Please design the top plate of a field robot's corner box. The box stands on one steered wheel and carries two frame tubes that lie on this plate.

Datum: steering axis at x = 0, y = 0.

- Tubes: 60 mm wide, along x, centred at y = ±83. Each is clamped by a sleeve with four M8 bolts at x = ±58, 53 mm either side of the tube's middle. Bolts are set to 3 kN; the wheel's worst push tilts the box with 2.5 kN a bolt. They are slackened whenever the robot's track is changed, so that the box can slide along the tubes.
- A 6 mm pin, 10 long, stands 5 mm proud at y = -83, at x = 68 or -68 depending on the corner.
- Side panels bear at x = ±98.
- The end wall's inner face is at y = -182. The wall opposite bends outward under the plate; its top is flat from y = 186. A hood starts at y = 189.

Rain falls on it, and the box below holds electronics. We need 400 a year.

The plate has to hold eight bolts and keep water out. I laser-cut it from 8 mm S235, which welds to the box's walls and takes the threads directly, so no nuts are needed inside a closed box. Thread-locker seals the bolts in their through holes. Slackening them breaks that seal, so after each change of track the bolts come out one at a time, are cleaned and go back with fresh thread-locker. Eight millimetres of M8 thread give about 0.5 × π × 8 × 8 = 100 mm² in shear, or 30 MPa at 3 kN.

It is 196 mm wide, so both panels bear on its edges. Lengthwise it runs from -182, against the end wall, to 188. That end passes the opposite wall's bend and rests 2 mm on the flat, and leaves 1 mm to the hood. A fillet doesn't fit in that 1 mm, so the seam is laid from inside, in the groove between the plate's underside and the bend.

The pin holes are blind, 5 mm deep plus the drill's point, so they don't leak. I drill both positions in every plate. One part then serves all four corners.

The part in build123d (millimetres):

```python
"""Roof."""

from collections import namedtuple
from build123d import *

BOX_W = 196
BOX_Y = 184
WALL_T = 2
ROOF_T = 8
ROOF_LAP = 4  # over the bulkhead's bend
CROSS_Y = 83
PIN_D = 6
PIN_L = 10
PIN_PROUD = 5
TRACK_PIN_X = 68
CLAMP_GAP = 0.5
SLEEVE_BOLTS = (58, 53)
PITCH = {3: 0.5, 4: 0.7, 5: 0.8, 6: 1.0, 8: 1.25, 12: 1.0}
UP = (0, 0, 1)
DOWN = (0, 0, -1)
SIDES = (-1, 1)
Bore = namedtuple("Bore", "at along d depth tap blind")


def tapped(size, points, along, depth, blind=False):
    return [Bore(p, along, size, depth, True, blind) for p in points]


def drilled(d, points, along, depth, blind=False):
    return [Bore(p, along, d, depth, False, blind) for p in points]


def tap_drill(size):
    return round(size - PITCH[size] + 0.001, 1)


def pilot_depth(bore):
    return bore.depth + 3 * PITCH[bore.d]


def at(point, axis=UP, x_dir=None):
    return Location(Plane(origin=point, z_dir=axis, x_dir=x_dir))


def grid(width, height, z=0):
    return [(a * width / 2, b * height / 2, z) for a in SIDES for b in SIDES]


def cut_holes(bores):
    """Cuts the holes from the part being built; a blind hole gets the drill's point, and a blind thread its deeper pilot."""
    tools = []
    for bore in bores:
        outline = [(bore.d / 2, 0), (bore.d / 2, bore.depth), (0, bore.depth)]
        if bore.blind and bore.tap:
            core, deep = tap_drill(bore.d) / 2, pilot_depth(bore)
            outline[-1:] = [(core, bore.depth), (core, deep), (0, deep + 0.6 * core)]
        elif bore.blind:
            outline[-1] = (0, bore.depth + 0.3 * bore.d)
        section = Face(Wire.make_polygon([(r, 0, z) for r, z in [(0, 0), *outline]]))
        tools.append(Solid.revolve(section, 360, Axis.Z).moved(at(bore.at, bore.along)))
    add(tools, mode=Mode.SUBTRACT)


SLEEVE_POINTS = grid(2 * SLEEVE_BOLTS[0], 2 * SLEEVE_BOLTS[1], CLAMP_GAP)
ROOF_HOLES = (tapped(8, [(x, y + side * CROSS_Y, ROOF_T) for side in SIDES for x, y, _ in SLEEVE_POINTS], DOWN, ROOF_T)
              + drilled(PIN_D, [(side * TRACK_PIN_X, -CROSS_Y, ROOF_T) for side in SIDES], DOWN, PIN_L - PIN_PROUD, blind=True))

with BuildPart() as roof:
    with Locations((0, WALL_T - BOX_Y)):
        Box(BOX_W, 2 * BOX_Y - WALL_T + ROOF_LAP, ROOF_T, align=(Align.CENTER, Align.MIN, Align.MIN))
    cut_holes(ROOF_HOLES)

result = roof.part
```
